This insert holds a 7-pin socket's contacts and turns 90° in its housing; 200,000 a year. Datum (mm): axis and housing mouth; depths run back, angles anticlockwise from the right, seen from the front, insert locked.

- Housing: bore 36.5 at 21.5 deep; shoulder with 34.2 hole at 26.8. Stop lug, 12°, at 113° (inner radius 16.9); rib, 0.8 high, at −73.5° (17.45), to hold the unplugged insert lightly, 90° clockwise.
- Contacts: one central, six on a 20.6 circle, clockwise from the top. Bodies 6.4, tails 3 behind 22.2 deep. Wells: 8.4 round 2, 5, 7; 7.3 round others. Key: 3 wide, bottom.
- Links, 3.4 × 0.5 mm: front faces 25.6 deep; the central one 23.9, running to a 3.6 mm pin at 126° on a 24 mm circle.
- Pin heads to back, 25.2 deep: (0, ±5), (±3.5, 0); 162°, 198° on that circle.
- Rear carrier: wall 28.7 inside, joined for good.

Everything hangs on a 2 mm floor, moulded in PA6-GF30 with a rim 36.2 mm across, 0.15 mm a side inside the housing. Seven collared wells rise from it to 6.5 mm deep.

Each well ends in two seats at 99% of the contact's body and tail, so the contacts press in and seal. Behind the floor, bosses carry the links at their levels, pegs and a ring back the plug pins, and a channel with 0.1 mm of play takes the central link.

A 102° recess in the rim leaves the 12° stop lug 90° of travel. The detent needs no extra piece: a slot frees a finger of the rim, tapering from 1.4 to 1 mm, and its bump overlaps the housing's rib by 0.59 mm, with the draft of both taken off.

The ring is 29.1 mm across, so the rear carrier's wall laps it by 0.2 mm, which melts in an ultrasonic weld. Beside the 3.6 mm pin the ring thins to 0.65 mm, which first samples must prove. A flat on the rim keeps the gate's stub off the bore.

CAD program (CadQuery, mm):

```python
"""Front carrier, as locked. Its axis is z, which runs forward from the housing's mouth: names in _X are places along it, so depths are negative."""

import cadquery as cq
from math import atan2, cos, degrees, hypot, radians, sin, sqrt, tan

DRAFT = 0.6
PLAY, END_PLAY = 0.15, 0.2  # a side, between mouldings that turn on each other
WELD_LAP = 0.2
BORE_R = 18.25  # ISO 1724 socket, at its floor; the draft widens it toward the mouth
SHOULDER_X = -26.8
STOP_AT, STOP_ARC, STOP_R = 113, 12, 16.9  # lug that ends the quarter turn
DETENT_AT, DETENT_TIP_R = -73.5, 17.45  # rib that the core's finger rests against
TOOTH_H, TOOTH_FLANK, TOOTH_R = 1, 35, 0.3  # the rib, and the bump on the finger
TWIST = 90
SOCKET_PCR = 10.3
WELL_X, WELL_R, PIN_WELL_D, SLEEVE_WELL_D = -6.5, 5.1, 8.4, 7.3
SLEEVE_D = 6.4
SLEEVES = (1, 3, 4, 6)
SOCKET_KEY_W, SOCKET_KEY_X = 3, -3  # meets the plug before any contact does
PLUG_PCR, PLUG_STEP, DIAMOND = 12, 36, (3.5, 5)
FLOOR_X, FLOOR_BACK_X, RIM_R = -21.5, -23.5, BORE_R - PLAY  # front carrier
GATE_FLAT_R = RIM_R - 0.6  # a flat on its rim keeps the gate's vestige off the housing's bore
RING_R, SEAM_R, CHAMBER_R = 11.5, 14.55, 15.5  # the rear carrier's wall is welded over a ring on the front carrier
FINGER_ROOT_AT, FINGER_END_AT, FINGER_GAP, SLOT_W, BUMP_OFFSET = -23, 22, 3.5, 1, 3.5
FINGER_ROOT_T, FINGER_T = 1.4, 1  # the finger tapers, so that its tip clears the rear carrier's wall
LINK_T, LINK_W = 0.5, 3.4
LINK_X, BRIDGE_X = -26.1, -24.4  # link 7 crosses over the others
CHANNEL_PLAY = 0.1  # round link 7 and its plug pin
HEAD_H = 0.4
WELL_FLOOR_X, SEAT_X, TAIL_D, ROOT_D = -20, -22.2, 3, 3.6
PRESS, LEAD_IN = 0.99, 0.3  # a hole is this share of its socket contact: all contacts are pressed in, and so seal the chamber of the links
BOSS_D = 5.4
PEG_D = 2.4


def lean(length):
    """What a drafted wall gains over this length."""
    return abs(length) * tan(radians(DRAFT))


def polar(r, angle):
    return r * cos(radians(angle)), r * sin(radians(angle))


def drafted(outline, gain, start, end):
    """Solid between two heights, whose outline grows by this gain on the way."""
    return cq.Workplane(obj=cq.Solid.makeLoft([outline(0, start), outline(gain, end)], True))


SOCKET = {n: polar(SOCKET_PCR, 150 - 60 * n) for n in range(1, 7)} | {7: (0, 0)}
PLUG = {1: (0, DIAMOND[1]), 2: (DIAMOND[0], 0), 3: (0, -DIAMOND[1]), 4: (-DIAMOND[0], 0)}
PLUG |= {n: polar(PLUG_PCR, 90 + PLUG_STEP * (8 - n)) for n in (5, 6, 7)}
FINGER_R = DETENT_TIP_R - PLAY
BUMP_AT = DETENT_AT + TWIST - BUMP_OFFSET
RING_X = LINK_X + LINK_T + HEAD_H


def tooth(gain, x):
    """Detent tooth with straight flanks and a round tip; it points outward."""
    r, middle, base = TOOTH_R + gain, RIM_R - TOOTH_R, RIM_R - TOOTH_H
    half = (middle + r / cos(radians(TOOTH_FLANK)) - base) / tan(radians(TOOTH_FLANK))
    dx, dy = polar(r, TOOTH_FLANK)
    return (
        cq.Workplane("XY", origin=(0, 0, x))
        .transformed(rotate=(0, 0, BUMP_AT))
        .moveTo(base, -half)
        .lineTo(middle + dx, -dy)
        .threePointArc((middle + r, 0), (middle + dx, dy))
        .lineTo(base, half)
        .close()
        .val()
    )


def finger_slot(gain, x):
    """Slot behind the detent finger, along an arc from the finger's tip to its root."""
    mid_r = FINGER_R - SLOT_W / 2
    r, half = mid_r - FINGER_T, SLOT_W / 2 + gain
    tip = cq.Vector(*polar(r, FINGER_END_AT - FINGER_GAP))
    root = cq.Vector(*polar(mid_r - FINGER_ROOT_T, FINGER_ROOT_AT))
    chord = root - tip
    centre = (tip + root) * 0.5 + chord.cross(cq.Vector(0, 0, 1)).normalized() * sqrt(r**2 - (chord.Length / 2) ** 2)
    tip_at = degrees(atan2(tip.y - centre.y, tip.x - centre.x))
    root_at = degrees(atan2(root.y - centre.y, root.x - centre.x))
    middle_at = (tip_at + root_at) / 2
    tip_x, tip_y = polar(r, tip_at)
    tip_dx, tip_dy = polar(half, tip_at + 90)
    root_x, root_y = polar(r, root_at)
    root_dx, root_dy = polar(half, root_at - 90)
    return (
        cq.Workplane("XY", origin=(centre.x, centre.y, x))
        .moveTo(*polar(r - half, root_at))
        .threePointArc((root_x + root_dx, root_y + root_dy), polar(r + half, root_at))
        .threePointArc(polar(r + half, middle_at), polar(r + half, tip_at))
        .threePointArc((tip_x + tip_dx, tip_y + tip_dy), polar(r - half, tip_at))
        .threePointArc(polar(r - half, middle_at), polar(r - half, root_at))
        .close()
        .val()
    )


def cluster(gain, x):
    """Outline of the collars, with a fillet between neighbours."""
    collar_r, fillet_r = WELL_R + lean(WELL_X - FLOOR_X) + gain, 1 - gain
    flat_r = SOCKET_PCR * cos(radians(30))
    rise = sqrt((collar_r + fillet_r) ** 2 - (SOCKET_PCR / 2) ** 2)
    share = collar_r / (collar_r + fillet_r)
    touch_x, touch_y = flat_r + share * rise, (1 - share) * SOCKET_PCR / 2
    touch_r, touch_at = hypot(touch_x, touch_y), degrees(atan2(touch_y, touch_x))
    outline = cq.Workplane("XY", origin=(0, 0, x)).moveTo(*polar(touch_r, -touch_at))
    for angle in range(0, 360, 60):
        outline = (
            outline
            .threePointArc(polar(flat_r + rise - fillet_r, angle), polar(touch_r, angle + touch_at))
            .threePointArc(polar(SOCKET_PCR + collar_r, angle + 30), polar(touch_r, angle + 60 - touch_at))
        )
    return outline.close().val()


def cone(r, x):
    """Lead-in at the mouth of a hole."""
    return (r + LEAD_IN / 2, x), (r, x - LEAD_IN)


rim_x = SHOULDER_X + END_PLAY
slope = lean(rim_x - FLOOR_X)

# Floor, the rim that runs in the housing and takes the horn, and the ring of the weld
carrier = (
    cq.Workplane("XZ")
    .polyline([
        (0, FLOOR_X), (RIM_R, FLOOR_X), (RIM_R - slope, rim_x), (CHAMBER_R + 0.1, rim_x), (CHAMBER_R + 0.05, FLOOR_BACK_X),
        (SEAM_R, FLOOR_BACK_X), (SEAM_R, RING_X + WELD_LAP), (SEAM_R - WELD_LAP, RING_X),
        (RING_R, RING_X), (RING_R - 0.1, FLOOR_BACK_X), (0, FLOOR_BACK_X),
    ])
    .close()
    .revolve(360, (0, 0), (0, 1))
)

# Flat for the gate
gate_plane = cq.Plane(origin=(0, GATE_FLAT_R, FLOOR_X), xDir=(1, 0, 0), normal=(0, *polar(1, -DRAFT)))
carrier = carrier.cut(cq.Workplane(gate_plane).rect(2 * BORE_R, 2 * BORE_R).extrude(5))

# Arcs that clear the housing's stop lug and detent rib; a gap and a slot that free the detent finger; its bump
for inner, outer, start, end in (
    (STOP_R - PLAY, BORE_R, STOP_AT - STOP_ARC / 2, STOP_AT + TWIST + STOP_ARC / 2),
    (FINGER_R, BORE_R, DETENT_AT - 5, DETENT_AT + TWIST + 5),
    (FINGER_R - FINGER_T - SLOT_W, BORE_R, FINGER_END_AT - FINGER_GAP, FINGER_END_AT),
):
    arc = (
        cq.Workplane("XZ")
        .polyline([(inner, FLOOR_X), (outer, FLOOR_X), (outer + slope, rim_x), (inner - slope, rim_x)])
        .close()
        .revolve(end - start, (0, 0), (0, 1))
        .rotate((0, 0, 0), (0, 0, 1), start)
    )
    carrier = carrier.cut(arc)
carrier = carrier.cut(drafted(finger_slot, slope, FLOOR_X, rim_x))
carrier = carrier.union(drafted(tooth, -slope, FLOOR_X, rim_x))

# Seven collared wells
carrier = carrier.union(drafted(cluster, -lean(WELL_X - FLOOR_X), FLOOR_X, WELL_X))
key_h = RIM_R - SOCKET_PCR - SLEEVE_WELL_D / 2 - 1
key = (
    cq.Workplane("XY", origin=(0, 0.2 - RIM_R + key_h / 2, FLOOR_X))
    .rect(SOCKET_KEY_W, key_h)
    .extrude(SOCKET_KEY_X - FLOOR_X, taper=DRAFT)
    .faces(">Z")
    .edges()
    .chamfer(0.7)
)
carrier = carrier.union(key)

# The links lie on bosses. Pegs, the ring and the floor back the plug pins' heads; link 7 has a channel
bosses = (
    cq.Workplane("XY", origin=(0, 0, FLOOR_BACK_X))
    .pushPoints([SOCKET[n] for n in range(1, 7)])
    .circle(BOSS_D / 2)
    .extrude(LINK_X + LINK_T - FLOOR_BACK_X)
)
heads = (
    cq.Workplane("XY", origin=(0, 0, RING_X))
    .pushPoints([PLUG[5], PLUG[6]])
    .circle(LINK_W / 2)
    .extrude(-LINK_T)
)
pegs = (
    cq.Workplane("XY", origin=(0, 0, FLOOR_BACK_X))
    .pushPoints([PLUG[n] for n in range(1, 5)])
    .circle(PEG_D / 2)
    .extrude(RING_X - FLOOR_BACK_X)
)
carrier = carrier.union(bosses).cut(heads).union(pegs)

channel_w = LINK_W + 2 * CHANNEL_PLAY
channel = (
    cq.Workplane("XY", origin=(0, 0, FLOOR_BACK_X))
    .moveTo(PLUG[7][0] / 2, PLUG[7][1] / 2)
    .slot2D(PLUG_PCR + channel_w, channel_w, 90 + PLUG_STEP)
    .extrude(LINK_X - FLOOR_BACK_X)
)
pin_room = (
    cq.Workplane("XY", origin=(0, 0, FLOOR_BACK_X))
    .moveTo(*PLUG[7])
    .circle(ROOT_D / 2 + CHANNEL_PLAY)
    .extrude(LINK_X - FLOOR_BACK_X)
)
bridge_boss = (
    cq.Workplane("XY", origin=(0, 0, FLOOR_BACK_X))
    .circle(BOSS_D / 2)
    .extrude(BRIDGE_X + LINK_T - FLOOR_BACK_X)
)
carrier = carrier.cut(channel).cut(pin_room).union(bridge_boss)

# Each well ends in a tight seat for the contact's shoulder and tail, with a cone before each
seat, neck = PRESS * SLEEVE_D / 2, PRESS * TAIL_D / 2
for n, at in SOCKET.items():
    well = (SLEEVE_WELL_D if n in SLEEVES else PIN_WELL_D) / 2
    hole = (
        cq.Workplane("XZ", origin=(*at, 0))
        .polyline([
            (0, WELL_X), (well + 0.4, WELL_X), (well, WELL_X - 0.5), (well - lean(WELL_FLOOR_X - WELL_X), WELL_FLOOR_X),
            *cone(seat, WELL_FLOOR_X), (seat, SEAT_X), *cone(neck, SEAT_X), (neck, LINK_X), (0, LINK_X),
        ])
        .close()
        .revolve(360, (0, 0), (0, 1))
    )
    carrier = carrier.cut(hole)

result = carrier
```
